Between the base and the body of a delivery robot runs an open slot, through which a laser scanner looks out. This white piece is the slot's floor and keeps spills off the electronics below. Datum: top of the deck, midway between the drive wheels; x across, y rearward, mm.
- It fills an opening about 460 × 490 in the base shell's roof, flush with that roof's top at 25; the roof is 3 thick. The opening is bounded by arcs, with radii of 290 at the ends, 168 at the corners and 890 at the flanks.
- M4 threads in the deck: (±140, −167), (±125, 120).
- Through it pass a steel riser, 140 × 140 about (0, 100), two 16 mm posts at (±124, −125), and the scanner's 56 mm head at (0, −150).
- The scanner's window begins at 29. It needs no view toward the riser.
- The slot's ceiling lies at 60.
- Wiping hands press on it; spilled drinks run over it.
- Moulds open in one straight pull.
- 2,000 a year.

A wide, thin panel with wells and collars at 2,000 a year is a moulding, in white ABS, 3 mm thick. All its features stand upright, so one straight pull frees them.

Water must not run down the openings. Posts and scanner head get collars 3 mm high, which end 1 mm below the scanner's window. The riser gets a collar nearly up to the ceiling, 0.5 mm short of it; it can be that tall because the scanner needs no view there, and it hides the steel too.

Four wells reach down 22 mm to the deck, so the screws clamp plastic on metal and their heads lie sunk. The farthest screws are about 390 mm apart, and shrinkage varies over that length, so the holes are 5.2 mm for M4. Ribs 5 mm deep under the panel stiffen it against a hand, but they are not enough while its edge is free: a push of 50 N at a flank, 97 mm outside the line of the screws, would bend a strip 200 mm wide with one rib (610 mm⁴, ABS at 2300 N/mm²) by 50 × 97³ / (3 × 2300 × 610) = 11 mm. So 14 feet stand on the deck, crossed ribs 12 mm wide, 1.6 mm thick and 22 mm deep. Along the edge, feet and wells are at most 107 mm apart. Between them the same push bends a strip 100 mm wide without a rib (225 mm⁴) by about 50 × 107³ / (48 × 2300 × 225) = 2.5 mm, or less, as the panel runs on past them.

An open gap round the edge would let spilled drinks in. The edge therefore stands back 1.5 mm from the shell, 1.6 mm at its top, and carries a self-adhesive strip of closed-cell foam, 3 mm high and 3 mm thick. The opening is up to 0.5 mm wider at the flanks, where the shell's halves meet, and the screws' play lets the panel sit 0.6 mm off centre, so the gap can reach 1.6 + 0.5 + 0.6 = 2.7 mm, which the foam still fills. The wells would gather drinks over the 5.2 mm holes, so a soft rubber plug, 13 mm across and 6 mm high, is pushed into each 12.7 mm mouth, flush with the panel. Inside corners at the riser's collar are rounded to 1.5 mm.

The part in FreeCAD (millimetres):

```python
"""Slot floor. Here z = 0 is the ground; the brief's datum, the top of the deck, lies at z = 240."""

import math
import FreeCAD as App
import Part
from FreeCAD import Vector

BASE_PLAN = (240, 255, 300, 178, 900)
PARTING_LEAN = 20  # each half's arcs are widest this far past y = 0, where the two halves of the surrounding shell meet, to give that shell draft
WALL = 3
SEAM = 0.5
EDGE_GAP = 1.5  # to the shell; a foam strip 3 mm thick, stuck round the edge, fills it
CORNER_R, ROOT_R = WALL / 2, 1  # inside corners: at the foot of the riser's collar, and at the wells' roots and floors
FLOAT_HOLE = 5.2  # for M4 screws far apart in a moulding, whose shrinkage scatters
BASE_Z = (75, 265)
CEILING_Z = (300, 330)
BASE_LIP = 10
COLLAR_H = 3
SLOT_FLOOR_SCREWS = [(side * x, y) for side in (-1, 1) for x, y in ((140, -167), (125, 120))]
SLOT_FLOOR_FEET = [(side * x, y) for side in (-1, 1) for x, y in ((50, -225), (205, -102), (60, -60), (212, 0), (205, 102), (145, 188), (50, 225))]
DECK_Z = (236, 240)
POST_D = 16
SLOT_POSTS = [(-124, -125), (124, -125)]
RISER_HALF = 70
RISER_Y = (30, 170)
LIDAR_Y = -150
LIDAR_HEAD = 56


def slope(degrees):
    return math.tan(math.radians(degrees))


def taper(start, length, d, draft):
    """A round pin up from start that widens by draft degrees a side."""
    return Part.makeCone(d / 2, d / 2 + length * slope(draft), length, start)


def rounded_rectangle(z, width, depth, radius, at):
    """A round-cornered outline at height z, centred on at."""
    x, y = width / 2 - radius, depth / 2 - radius
    arcs = []
    for k, (i, j) in enumerate(((1, 1), (-1, 1), (-1, -1), (1, -1))):
        centre = Vector(at[0] + i * x, at[1] + j * y, z)
        arcs.append(Part.makeCircle(radius, centre, Vector(0, 0, 1), 90 * k, 90 * k + 90))
    edges = []
    for arc, following in zip(arcs, arcs[1:] + arcs[:1]):
        edges += [arc, Part.makeLine(arc.Vertexes[-1].Point, following.Vertexes[0].Point)]
    return Part.Wire(edges)


def drafted(z, size, radius, height, draft, at=(0, 0)):
    """A round-cornered block from z that narrows by draft degrees over its height."""
    less = abs(height) * slope(draft)
    outlines = [
        rounded_rectangle(z + rise, size[0] - 2 * inset, size[1] - 2 * inset, max(radius - inset, 0.3), at)
        for rise, inset in ((0, 0), (height, less))
    ]
    return Part.makeLoft(outlines, True, True)


def oblong(z, a, b, front, corner, flank):
    """Eight tangent arcs; the part ahead of y = 0 is the front half of a plan."""
    b += PARTING_LEAN
    side, nose = Vector(a - flank, 0, 0), Vector(0, b - front, 0)
    apart, way = (nose - side).Length, (nose - side).normalize()
    along = ((flank - corner) ** 2 - (front - corner) ** 2 + apart**2) / (2 * apart)
    centre = side + way * along + Vector(-way.y, way.x, 0) * math.sqrt((flank - corner) ** 2 - along**2)
    p, q = [centre + (centre - c).normalize() * corner for c in (side, nose)]
    mid = centre + ((p + q) * 0.5 - centre).normalize() * corner

    def at(v, i, j):
        return Vector(v.x * i, v.y * j + PARTING_LEAN, z)

    arcs = []
    for i in (1, -1):
        arcs.append(Part.Arc(at(p, i, -i), Vector(a * i, PARTING_LEAN, z), at(p, i, i)))
        arcs.append(Part.Arc(at(p, i, i), at(mid, i, i), at(q, i, i)))
        arcs.append(Part.Arc(at(q, i, i), Vector(0, b * i + PARTING_LEAN, z), at(q, -i, i)))
        arcs.append(Part.Arc(at(q, -i, i), at(mid, -i, i), at(p, -i, i)))
    return Part.Wire([arc.toShape() for arc in arcs])


def base_slab(z0, inset0, z1, inset1):
    """A slice with the base's plan, whose sides lean from one inset to the other."""
    outlines = [oblong(z, *[size - inset for size in BASE_PLAN]) for z, inset in ((z0, inset0), (z1, inset1))]
    slab = Part.makeLoft(outlines, True, True)
    front = slab.common(Part.makeBox(600, 300, z1 - z0 + 2, Vector(-300, -300, z0 - 1)))
    return front.fuse(front.mirror(Vector(0, 0, 0), Vector(0, 1, 0))).removeSplitter()


def well_hollow(floor, length):
    """The room for a screw's head and key, rounded at its floor."""
    hollow = taper(floor, length, 11.5, 1.5)
    return hollow.makeFillet(ROOT_R, [e for e in hollow.Edges if abs(e.CenterOfMass.z - floor.z) < 0.01])


under = BASE_Z[1] - WALL
neck, middle = (2 * RISER_HALF + 20, RISER_Y[1] - RISER_Y[0] + 20), (0, sum(RISER_Y) / 2)

floor = base_slab(under, BASE_LIP + EDGE_GAP, BASE_Z[1], BASE_LIP + EDGE_GAP + 0.1)
blocks = []
for size, at in (((1.8, 330), (-108, 0)), ((1.8, 330), (108, 0)), ((420, 1.8), (0, 0)), ((380, 1.8), (0, -105))):  # ribs
    blocks.append(drafted(under, size, 0.5, -5, 1, at))
for x, y in SLOT_FLOOR_FEET:  # crossed ribs lead a hand's weight into the deck
    blocks += [drafted(under, size, 0.5, DECK_Z[1] - under, 0.5, (x, y)) for size in ((12, 1.6), (1.6, 12))]
blocks.append(drafted(BASE_Z[1], neck, 16, CEILING_Z[0] - SEAM - BASE_Z[1], 1, middle))  # collar round the riser
floor = floor.multiFuse(blocks).removeSplitter()

collar_foot = [
    e for e in floor.Edges
    if all(abs(v.Z - BASE_Z[1]) < 0.01 for v in e.Vertexes)
    and abs(e.CenterOfMass.x - middle[0]) < neck[0] / 2 + 1
    and abs(e.CenterOfMass.y - middle[1]) < neck[1] / 2 + 1
]
floor = floor.makeFillet(CORNER_R, collar_foot)
floor = floor.cut(drafted(under - 1, [s - 2 * WALL for s in neck], 13, 40, 1, middle))

for x, y in SLOT_FLOOR_SCREWS:  # wells, which rubber plugs close
    floor = floor.fuse(taper(Vector(x, y, DECK_Z[1]), under - DECK_Z[1], 16, 1.5)).removeSplitter()
    root = [
        e for e in floor.Edges
        if isinstance(e.Curve, Part.Circle) and e.CenterOfMass.distanceToPoint(Vector(x, y, under)) < 0.1
    ]
    floor = floor.makeFillet(ROOT_R, root)
    floor = floor.cut(well_hollow(Vector(x, y, DECK_Z[1] + WALL), 30))

for (x, y), d in (*((at, POST_D + 6) for at in SLOT_POSTS), ((0, LIDAR_Y), LIDAR_HEAD + 2)):
    floor = floor.fuse(taper(Vector(x, y, BASE_Z[1]), COLLAR_H, d + 4.5, -2))
    floor = floor.cut(taper(Vector(x, y, BASE_Z[1]), COLLAR_H, d, 2))
    floor = floor.cut(Part.makeCylinder(d / 2, WALL, Vector(x, y, under)))

for x, y in SLOT_FLOOR_SCREWS:
    floor = floor.cut(Part.makeCylinder(FLOAT_HOLE / 2, WALL, Vector(x, y, DECK_Z[1])))

result = floor.removeSplitter()
Part.show(result)
```
